- Cushions the front, outer side and back of the thigh against a metal cuff that pushes the leg forward and back.
- Datum: middle of the cuff's flat, on the face toward the thigh.
- Cuff: band 40 mm wide. The flat is 26 mm long; at one end the band curves toward the thigh at 36 mm inside radius through 48°, at the other at 59 mm through 75°.
- At the datum a round washer, 18 mm across, stands 3.4 mm out of the flat.
- Two curved slots lie 14.5 mm either side of the datum, across the band. Pins move in them and end 0.1 mm below the surface.
- Beyond the tighter curve is a 26 mm flat toward the front of the thigh, with a buckle's two rivets 8 and 19 mm along it.
- Beyond the wider curve the band runs on round the back of the thigh: 4 mm flat, 77 mm inside radius through 34°, then a 28 mm flat with two strap rivets 7 mm along it and a rubber tip from 14 mm on.
- All four rivet heads stand 1.7 mm out toward the thigh.
- Load: up to 116 N from cuff to thigh, at every step.
- Sweat; wiped between wearers.
- 1,000 a year.

The highest hard spot under the pad is the washer, so the pad is 4 mm thick with a 19 mm hole round it. That leaves the metal 0.6 mm below the foam. Under load the foam gives and the thigh may feel the washer, so this needs a wearing test.

The pad is 36 mm wide, 2 mm in from each edge of the band, where wiping would otherwise lift it. It also covers the slots, which could pinch skin.

It runs from 2 mm short of the band's buckle end, with 10 mm corners there, to 13 mm along the last flat, 1 mm short of the rubber tip: about 220 mm along the glued face. The forward push comes mostly from the band behind the thigh, and the backward push from the strap across the front of the thigh and, for a smaller share, the buckle's flat. A 91 mm pad, reaching only 30° into the tighter curve and 35° into the wider one, plus 5 mm at each end, would leave both places as bare metal with rivet heads 1.7 mm proud.

Each rivet head is 5.2 mm across and sits in a 6 mm hole, 2.3 mm below the foam. The foam must give by more than half before the thigh feels a head; the wearing test must check this too. The hole nearest the buckle end leaves only 2 mm of foam beyond it, which must be glued right to the edge.

A flat blank bends this far easily. It is cut from foam sheet on a steel-rule die, holes included, with 4 mm corners at the rubber tip, laid into the cuff from the washer outward, so that each hole drops over its rivet head, and bonded there, with no glue over the slots, where it would stick to the pins. Bending stretches the glued face, so the blank and the spacing of its holes are measured at half thickness: 215 mm in all. No mould is needed.

The model, in build123d:

```python
"""Cuff pad."""

from build123d import *

PIVOT_WASHER = (18, 3.4)
BOW = [(26, 36, 48), (26, 59, 75), (4, 77, 34), (28, 0, 0)]
CUFF_PAD_T, CUFF_PAD_W, CUFF_PAD_HOLE, SOFT_CORNER = 4, 36, PIVOT_WASHER[0] + 1, 4
BUCKLE_RIVETS, STRAP_RIVETS = [(7, 0), (18, 0)], [(7, 9), (7, -9)]  # from the band's buckle end, and from the start of its last flat
RIVET_HEAD_HOLE = 6  # round a 5.2 mm head
CUFF_PAD_GAP, CUFF_PAD_CORNER, CUFF_PAD_TO = 2, 10, 13  # gap and corners at the buckle end, and the pad's reach along the last flat
CUFF_PAD = [(BOW[0][0] - CUFF_PAD_GAP, BOW[0][1] - CUFF_PAD_T, BOW[0][2]), *((flat, radius - CUFF_PAD_T, angle) for flat, radius, angle in BOW[1:-1]), (CUFF_PAD_TO, 0, 0)]


def hole(*steps):
    """A cutter from its mouth down: diameter and depth at each step."""
    points = [(0, 0, 0), *((d / 2, 0, -depth) for d, depth in steps)]
    return Solid.revolve(Face(Wire.make_polygon(points + [(0, 0, -steps[-1][1])] * bool(steps[-1][0]))), 360, Axis.Z)


def plain(d, depth):
    return hole((d, 0), (d, depth))


def cut(cutter, points, z, from_below=False):
    with Locations(*[Location((x, y, z), (180 * from_below, 0, 0)) for x, y in points]):
        add(cutter, mode=Mode.SUBTRACT)


def cut_at(cutter, *places):
    with Locations(*places):
        add(cutter, mode=Mode.SUBTRACT)


def round_bend(radius, angle, thickness):
    """From the start of a bend to its end, on the strip's underside; a positive angle folds up."""
    centre = radius + thickness if angle > 0 else -radius
    return Pos(0, 0, centre) * Rot(0, -angle, 0) * Pos(0, 0, -centre)


def stations(runs, thickness, base=0):
    """Where each flat of a bent strip starts. The origin is the strip's start, or the middle of flat number base."""
    places = [Location()]
    for flat, radius, angle in runs[:-1]:
        places.append(places[-1] * Pos(flat, 0, 0) * round_bend(radius, angle, thickness))
    origin = (places[base] * Pos(runs[base][0] / 2, 0, 0)).inverse() if base else Location()
    return [origin * place for place in places]


def strip(runs, thickness, width, corners, base=0):
    """A bent strip with round corners; corners: their radius at its start and at its end."""
    places = stations(runs, thickness, base)
    with BuildPart() as part:
        with BuildSketch(Plane.XZ):
            with BuildLine():
                spot = lambda place, z: tuple((place * Pos(0, 0, z)).position)[::2]
                for place, (flat, radius, angle) in zip(places, runs):
                    end = place * Pos(flat, 0, 0)
                    for z in (0, thickness):
                        Line(spot(place, z), spot(end, z))
                        if angle:
                            ThreePointArc(spot(end, z), *(spot(end * round_bend(radius, angle * share, thickness), z) for share in (0.5, 1)))
                for place in (places[0], end):
                    Line(spot(place, 0), spot(place, thickness))
            make_face()
        extrude(amount=width / 2, both=True)
        for place, corner in zip((places[0], end), corners):
            tips = [(place * Pos(0, y, thickness / 2)).position for y in (width / 2, -width / 2)]
            fillet([part.edges().sort_by_distance(tip)[0] for tip in tips], corner)
    return part.part


flats = stations(CUFF_PAD, CUFF_PAD_T, base=1)
rivet_heads = [flat * Pos(x, y, CUFF_PAD_T) for flat, rivets in ((flats[0] * Pos(-CUFF_PAD_GAP, 0, 0), BUCKLE_RIVETS), (flats[-1], STRAP_RIVETS)) for x, y in rivets]
blank = strip(CUFF_PAD, CUFF_PAD_T, CUFF_PAD_W, (CUFF_PAD_CORNER, SOFT_CORNER), base=1)
with BuildPart() as part:
    add(blank)
    cut(plain(CUFF_PAD_HOLE, CUFF_PAD_T), [(0, 0)], CUFF_PAD_T)
    cut_at(plain(RIVET_HEAD_HOLE, CUFF_PAD_T), *rivet_heads)

result = part.part
```
